- Carries 13 grooved rollers, 31 mm in diameter and 10 mm wide, that straighten a 2.8 mm wire in one plane. Two blocks follow each other, their planes at right angles.
- Datum: the wire, and the plane of the rollers' middles.
- Rollers: seven fixed ones, 37.5 mm apart, with axes 15 mm to one side of the wire. Six lie opposite, midway between, and must each be set toward the wire and then clamped.
- Under each roller a spacer ends 8 mm below the plane; M8 screws hold the rollers.
- The six sit on T-shaped slides, 18 mm long: neck 11.7 mm wide, head 18 × 7 mm, its top 20 mm below the plane.
- Base: a flat steel plate 28 mm from the wire, at 45° to the rollers' plane, tapped as needed.
- Room along the wire: 270 mm for each block.
- Load: 300 N a roller. 240 blocks a year.

With the base at 45° to the rollers' plane, a wedge-shaped block fits both positions: turned round on the plate, it holds the second bank upright. So there is one part to make.

The rollers' face lies 8 mm below their middles, and the sole lies at 45° to that face. Seven M8 threads take the fixed rollers. Between them run six T-slots of size 12, open at one side so that the slides can be pushed in. An M6 thread from the opposite side meets each slot, for a bolt that pushes its roller toward the wire.

The body is 226 mm long. An ear of 20 mm at each end takes two M6 screws, with their heads sunk, clear of the rollers. The 266 mm in all leave 4 mm to the next block.

C45 bar gives threads and slots that last under repeated setting. The face with its slots is milled first, then the setting threads are cut, and sole and ears follow on an angle plate.

The part in CadQuery (millimetres):

```python
"""Roller block. Drawn as the level bank; the upright bank is the same block, turned round on the plate."""

import math
import cadquery as cq

CLEAR = {3: 3.4, 4: 4.5, 5: 5.5, 6: 6.6, 8: 9, 10: 11, 12: 13.5, 16: 17.5}
T_SLOT = 12, 19, 12, 20  # DIN 650, size 12: widths of throat and head room, and their depths
PLATE_TILT = 45
PLATE_DROP = 28
BANK_L = 226
BANK_EAR = 20
BANK_FACE = -8
BANK_SIDE = -50
ROLLER_PITCH = 37.5
ROLLER_OFF = 15
FIXED_ROLLERS = [((k - 3) * ROLLER_PITCH, ROLLER_OFF) for k in range(7)]
SET_ROLLERS = [((k - 2.5) * ROLLER_PITCH, -ROLLER_OFF) for k in range(6)]
SET_SCREW_Z = -20
T_SLOT_Z = (BANK_FACE - T_SLOT[3], BANK_FACE - T_SLOT[2])
T_SLOT_END = -25
BANK_EAR_DROP = 9
BANK_SCREWS, BANK_SEAT = [(x, s) for x in (-123, 123) for s in (-45, -22)], -15.5

TILT = cq.Plane(
    origin=(0, 0, 0),
    xDir=(1, 0, 0),
    normal=(0, -math.sin(math.radians(PLATE_TILT)), math.cos(math.radians(PLATE_TILT))),
)


def slots(width, span):
    """Round-ended grooves at the set rollers, open at the toe."""
    return (
        cq.Workplane("XY", origin=(0, 0, span[0]))
        .pushPoints([(x, (T_SLOT_END + 40) / 2) for x, y in SET_ROLLERS])
        .slot2D(40 - T_SLOT_END + width, width, 90)
        .extrude(span[1] - span[0])
    )


sole, ear = (drop * math.sqrt(2) for drop in (PLATE_DROP, BANK_EAR_DROP))
heel, toe = ((sole - 80) / 2, (-sole - 80) / 2), [(27, 27 - sole), (27, BANK_FACE)]

block = (
    cq.Workplane("YZ")
    .polyline([(BANK_SIDE, BANK_FACE), (BANK_SIDE, -80 - BANK_SIDE), heel, *toe])
    .close()
    .extrude(BANK_L / 2, both=True)
)
ears = (
    cq.Workplane("YZ")
    .polyline([(ear + BANK_FACE, BANK_FACE), ((ear - 80) / 2, (-ear - 80) / 2), heel, *toe])
    .close()
    .extrude(BANK_L / 2 + BANK_EAR, both=True)
)
block = block.union(ears)

block = block.copyWorkplane(cq.Workplane("XY")).pushPoints(FIXED_ROLLERS).hole(8)

# T-slots 12
block = block.cut(slots(T_SLOT[0], (T_SLOT_Z[1], 0))).cut(slots(T_SLOT[1], T_SLOT_Z))

set_screws = (
    cq.Workplane("XZ", origin=(0, BANK_SIDE, 0))
    .pushPoints([(x, SET_SCREW_Z) for x, y in SET_ROLLERS])
    .circle(6 / 2)
    .extrude(BANK_SIDE + ROLLER_OFF)
)
block = block.cut(set_screws)

block = (
    block.copyWorkplane(cq.Workplane(TILT).workplane(offset=-BANK_EAR_DROP))
    .pushPoints(BANK_SCREWS)
    .cboreHole(CLEAR[6], 11, -BANK_EAR_DROP - BANK_SEAT)
)

result = block
```
